- Backbone of a linear slide; 150 a year. Datum: middle of its underside, x across, y along, z up.
- Below: five feet, 8 mm thick, at y = 0, ±750 and ±1,500, each with two M12 at x = ±60.
- On top: two 8 mm pads with rails, 41 M8 screws each at x = ±74, 80 mm pitch, reaching 16 mm below the rail. The pads span x = ±89.
- A rack's tapped line at x = 30.8: eight holes at 160 mm pitch about y = −1,000, thirteen about y = 620.
- Left side: M5 pairs for switches, 30 mm apart, about y = −1,200, −1,120 and 950, 25 mm below the top.
- A bulkhead at y = ±1,480; both ends are closed. The whole is heated to 600 °C, then drilled for its screws.
- Load: 5.3 kN anywhere between the feet.
- At most 230 mm high and 180 kg. Dry hall.

The pads span 178 mm, so I take a square tube of 200 mm in S235, which welds well and is simply sawn to 3,300 mm. That leaves 150 mm beyond the outer feet.

The wall is 8 mm. With an 8 mm pad it gives the rail screws their full 16 mm of thread, and the M12 screws get the same. The tube weighs 6,030 mm² × 3,300 mm × 7.85 g/cm³ = 156 kg. A 10 mm wall would weigh 194 kg and break the limit. Stiffness is no issue: 5.3 kN between feet 750 mm apart bends it less than 0.01 mm.

All threads are made after welding and stress relief, so that heat can't shift them. Drilled before welding, four 25 mm holes in the underside, 100 mm before and behind each bulkhead, vent all three chambers in the furnace and let the drilling chips out.

The model, in CadQuery:

```python
"""Beam tube."""

import math
import cadquery as cq

BEAM, BEAM_L, BEAM_R = 200, 3300, 12
BEAM_WALL = 8
STIFF_IN = 170
DRAIN_D, DRAIN_APART = 25, 200  # in the underside, before and behind each stiffener: they vent the beam and let the chips out
SWITCH_DROP, OVERRUN, HOME_IN = 25, 250, 80  # M5 pairs for the user's limit and home switches
MOUNT_HOLES = 120
MOUNT_COUNT = 5
MOUNT_IN = 150
RAIL_X = 74
RAIL_PITCH = 80
RAIL_HOLES = 41
MODULE = 3
TOOTH_PITCH = 10
PINION_TEETH = 20
PINION_R = PINION_TEETH * TOOTH_PITCH / (2 * math.pi)
RACK = 29
RACK_L = 2000
SHORT_RACK_L = 1240
RACK_HOLE_IN, RACK_PITCH = 9, 160  # drilled to order
CAR_L = 600
DRIVE_X, DRIVE_Y = -18, 125
FLAG_PITCH = 30
BUFFER_L = 25
PITCH_X = DRIVE_X + PINION_R  # the rack's pitch line
RACK_X = PITCH_X + RACK - MODULE  # the rack's back
RACK_JOINT_Y = (SHORT_RACK_L - RACK_L) / 2
HALF_STROKE = (BEAM_L - CAR_L) / 2 - BUFFER_L
SIDES = (-1, 1)


def row(pitch, count):
    """Evenly spaced places about zero."""
    return [(k - (count - 1) / 2) * pitch for k in range(count)]


RAIL_YS = row(RAIL_PITCH, RAIL_HOLES)
RACK_SCREW_YS = [RACK_JOINT_Y + reach / 2 + y for reach in (-SHORT_RACK_L, RACK_L) for y in row(RACK_PITCH, abs(reach) // RACK_PITCH + 1)]
STIFF_YS = row(BEAM_L - 2 * STIFF_IN, 2)
MOUNT_YS = row((BEAM_L - 2 * MOUNT_IN) / (MOUNT_COUNT - 1), MOUNT_COUNT)
MOUNT_XS = row(MOUNT_HOLES, 2)
DRAIN_YS = [y + dy for y in STIFF_YS for dy in row(DRAIN_APART, 2)]
TRIPS = (OVERRUN - HALF_STROKE, OVERRUN + HOME_IN - HALF_STROKE, HALF_STROKE - OVERRUN)  # where the carriage's middle is when a switch trips
SWITCH_YS = [y - DRIVE_Y + dy for y in TRIPS for dy in row(FLAG_PITCH, 2)]

bore = (
    cq.Workplane("XY", origin=(0, 0, BEAM / 2))
    .box(BEAM - 2 * BEAM_WALL, BEAM_L, BEAM - 2 * BEAM_WALL)
    .edges("|Y")
    .fillet(BEAM_R - BEAM_WALL)
)
tube = (
    cq.Workplane("XY", origin=(0, 0, BEAM / 2))
    .box(BEAM, BEAM_L, BEAM)
    .edges("|Y")
    .fillet(BEAM_R)
    .cut(bore)
)

# The pads' holes run on through the top wall
tube = (
    tube.copyWorkplane(cq.Workplane("XY", origin=(0, 0, BEAM)))
    .pushPoints([(side * RAIL_X, y) for side in SIDES for y in RAIL_YS] + [(RACK_X - RACK_HOLE_IN, y) for y in RACK_SCREW_YS])
    .circle(8 / 2)
    .cutBlind(-2 * BEAM_WALL)
)
tube = (
    tube.copyWorkplane(cq.Workplane("XY"))
    .pushPoints([(x, y) for x in MOUNT_XS for y in MOUNT_YS])
    .circle(12 / 2)
    .cutBlind(2 * BEAM_WALL)
)
tube = (
    tube.copyWorkplane(cq.Workplane("XY"))
    .pushPoints([(0, y) for y in DRAIN_YS])
    .circle(DRAIN_D / 2)
    .cutBlind(2 * BEAM_WALL)
)
tube = (
    tube.copyWorkplane(cq.Workplane("YZ", origin=(-BEAM / 2, 0, 0)))
    .pushPoints([(y, BEAM - SWITCH_DROP) for y in SWITCH_YS])
    .circle(5 / 2)
    .cutBlind(2 * BEAM_WALL)
)

result = tube
```
